A robot vacuum's round top opens every time the owner empties the dust bin. Design the lid for that opening; 200,000 a year are needed. Datum: body centre, y forward, z = 0 at the ledge it rests on.

- Recess wall: radius 106.1 mm. Rim top: z 3.5.
- Deck below: z 1.8, radius 100.5, sloping to the ledge at radius 103. The bin's lid reaches z 1.9.
- Slots through the ledge at 40, 140, 220 and 320 degrees from +x: radius 103.3 to 106.1, 17 mm long. Behind each, a catch faces down at z -11.5, radius 106.3.
- Push button at (0, 18.5): 22.3 x 16.3 mm, corners R3.9, top at z 3.6.
- Fixed knob at (0, 104): 14.6 mm across, standing above the rim. The deck dips to the ledge round it, narrowing from radius 11.4 about the knob's axis at z 1.8 to 8.3 at z 0.
- A fingertip reaches under the rear edge from a notch 39.5 mm wide, open to radius 110 and down to z -3. Opening takes no tools.
- Indoor use; visible surface.

This is a visible, often handled panel, so I mould it in white ABS. The plate is 1.5 mm thick, which puts its underside at z 2.0, just clear of the bin's lid. At 105.7 mm radius it leaves 0.4 mm to the recess wall. The edge chamfer continues round the knob's cut-out.

Four tabs, 12 mm wide, drop through the slots with 2.5 mm to spare at each side, so the cover can tilt as it comes out. Each barb reaches 0.6 mm under its catch and is ramped at 45 degrees, so a lift at the rear edge releases it. Passing the slot bends a tab about 0.8 mm over 12 mm. At 1.2 mm thick that is 1.5 x 1.2 x 0.8/12² = 1 % strain, which ABS takes repeatedly.

The barbs lie outside the rim, so the mould needs no slides. The button's opening is 23.2 x 17.2 mm with a rounded edge. A groove 0.5 mm deep draws a hatch outline on top.

The part in build123d (millimetres):

```python
"""Cover. Here z = 0 is the floor under the robot's wheels; the brief's ledge lies at z = 51.5."""

import math
from build123d import *

WALL = 1.4
THIN = 1.2
DRAFT = 1  # degrees
RIB_DRAFT = 0.6  # degrees
BODY_R = 115
TOP = 55
HEM = 12  # lower edge of the robot's side wall; here only a limit well below the tabs
RECESS_R = 106.1
CHANNEL = 51.5  # floor of the recess, on which the cover rests
KNOB_Y = 104
COVER_R, COVER_FLAT_R, COVER_CHAMFER, COVER_WALL = 105.7, 102.2, 2.2, 1.5
CUTOUT_R, CUTOUT_FOOT_R = 11.3, 7.8
HATCH_W, HATCH_Y, HATCH_CORNER = 145, -2.3, 12.5
GROOVE_W, GROOVE_DEPTH = 2, 0.5
TAB_W, CATCH, CATCH_R, BARB = 12, 40, 106.3, 0.6
TABS = (40, 140, 220, 320)
BARB_DROP = 0.65
BUTTON_Y, BUTTON_W, BUTTON_H, BUTTON_CORNER = 18.5, 22.5, 16.5, 4
TOWER_R = 28


def slope(degrees):
    return math.tan(math.radians(degrees))


def outline(*corners):
    """A flat sketch through corners (u, v), or (u, v, radius) where it is rounded."""
    with BuildSketch() as sketch:
        turn = sum(a[0] * b[1] - b[0] * a[1] for a, b in zip(corners, corners[1:] + corners[:1]))
        Polygon(*[c[:2] for c in (corners if turn > 0 else corners[::-1])], align=None)
        for u, v, radius in (c for c in corners if len(c) == 3):
            fillet(sketch.vertices().sort_by_distance((u, v, 0))[0], radius)
    return sketch.sketch


def section(*corners):
    """Half of a round piece's section, through corners (r, z)."""
    return Plane.XZ * outline(*corners)


def oblong(x0, x1, y0, y1, radius=0):
    return outline(*[(x, y, radius) if radius else (x, y) for x, y in ((x0, y0), (x1, y0), (x1, y1), (x0, y1))])


class Drafted(BasePartObject):
    """A sketch at height z0, extruded to z1 and narrowing on the way by its draft."""

    def __init__(self, sketch, z0, z1, draft=DRAFT, mode=Mode.ADD):
        solid = Solid.extrude_taper(sketch.face(), (0, 0, abs(z1 - z0)), draft)
        super().__init__((solid if z1 > z0 else solid.mirror(Plane.XY)).translate((0, 0, z0)), mode=mode)


class Round(BasePartObject):
    """A boss or bore of diameter d at height z0, narrowing toward z1 by its draft."""

    def __init__(self, d, z0, z1, draft=RIB_DRAFT, mode=Mode.ADD):
        plane, high = Plane((0, 0, z0), x_dir=(1, 0, 0), z_dir=(0, 0, z1 - z0)), abs(z1 - z0)
        super().__init__(Solid.make_cone(d / 2, d / 2 - high * slope(draft), high, plane) if draft else Solid.make_cylinder(d / 2, high, plane), mode=mode)


def knob_cutout():
    """The cover's chamfer runs on round the knob."""
    with BuildPart() as cutout:
        revolve(section((0, CHANNEL), (CUTOUT_FOOT_R - 0.03, CHANNEL), (CUTOUT_FOOT_R, TOP - COVER_CHAMFER), (CUTOUT_R, TOP), (0, TOP)), Axis.Z)
    return cutout.part


def button_plan(grow=0):
    with BuildSketch() as sketch:
        RectangleRounded(BUTTON_W + 2 * grow, BUTTON_H + 2 * grow, BUTTON_CORNER + grow)
    return sketch.sketch


def hatch_plan(grow=0):
    return oblong(-HATCH_W / 2 - grow, HATCH_W / 2 + grow, -1.2 * BODY_R, HATCH_Y + grow, HATCH_CORNER + grow)


def sector(corners, width, z0, z1):
    """A short length of a ring's section, astride +x, whose ends lean in from z0 to z1."""
    with BuildPart() as piece:
        revolve(section(*corners).rotate(Axis.Z, -30), Axis.Z, 60)
        Drafted(oblong(TOWER_R / 2, 2 * BODY_R, -width / 2, width / 2), z0, z1, mode=Mode.INTERSECT)
    return piece.part


under, edge = TOP - COVER_WALL, TOP - COVER_CHAMFER
with BuildPart() as cover:
    revolve(section((0, TOP), (COVER_FLAT_R, TOP), (COVER_R - 0.03, edge), (COVER_R, CHANNEL), (COVER_R - WALL, CHANNEL), (COVER_R - WALL - 0.05, edge - 0.8), (COVER_FLAT_R - 0.4, under), (0, under)), Axis.Z)
    # The hatch outline: a groove with sloping sides
    with BuildPart(mode=Mode.PRIVATE) as groove:
        Drafted(hatch_plan(GROOVE_W / 2), TOP, TOP - GROOVE_DEPTH, 50)
        Drafted(hatch_plan(-GROOVE_W / 2 + GROOVE_DEPTH * slope(50)), TOP - GROOVE_DEPTH, TOP, 50, mode=Mode.SUBTRACT)
    add(groove.part, mode=Mode.SUBTRACT)
    with BuildPart(mode=Mode.PRIVATE) as backing:
        with Locations((0, KNOB_Y)):
            Round(2 * CUTOUT_R + 0.2, under, CHANNEL + 0.4, 60)
        Round(2 * (COVER_R - WALL + 0.1), HEM, TOP, 0, mode=Mode.INTERSECT)
    add(backing.part)
    with Locations((0, KNOB_Y)):
        add(knob_cutout(), mode=Mode.SUBTRACT)
    with Locations((0, BUTTON_Y)):
        Drafted(button_plan(0.35), TOP, under, mode=Mode.SUBTRACT)
    fillet(cover.edges().filter_by(lambda e: abs(e.center().Z - TOP) < 0.01 and (e.center() - Vector(0, BUTTON_Y, TOP)).length < BUTTON_W * 0.7), 0.6)
    # All four barbs are ramped at 45 degrees: a finger in the notch frees the rear pair, and the tilt then frees the front pair
    tip, face = CATCH_R + BARB, CATCH_R - 0.15
    tab = ((COVER_R - THIN, CHANNEL), (COVER_R, CHANNEL), (face, CATCH + 0.1), (tip, CATCH - BARB_DROP), (tip - 0.03, CATCH - 1.4), (RECESS_R - 0.1, CATCH - 4), (RECESS_R - 0.9, CATCH - 4))
    for angle in TABS:
        add(sector(tab, TAB_W, CHANNEL, HEM).rotate(Axis.Z, angle))

result = cover.part
```
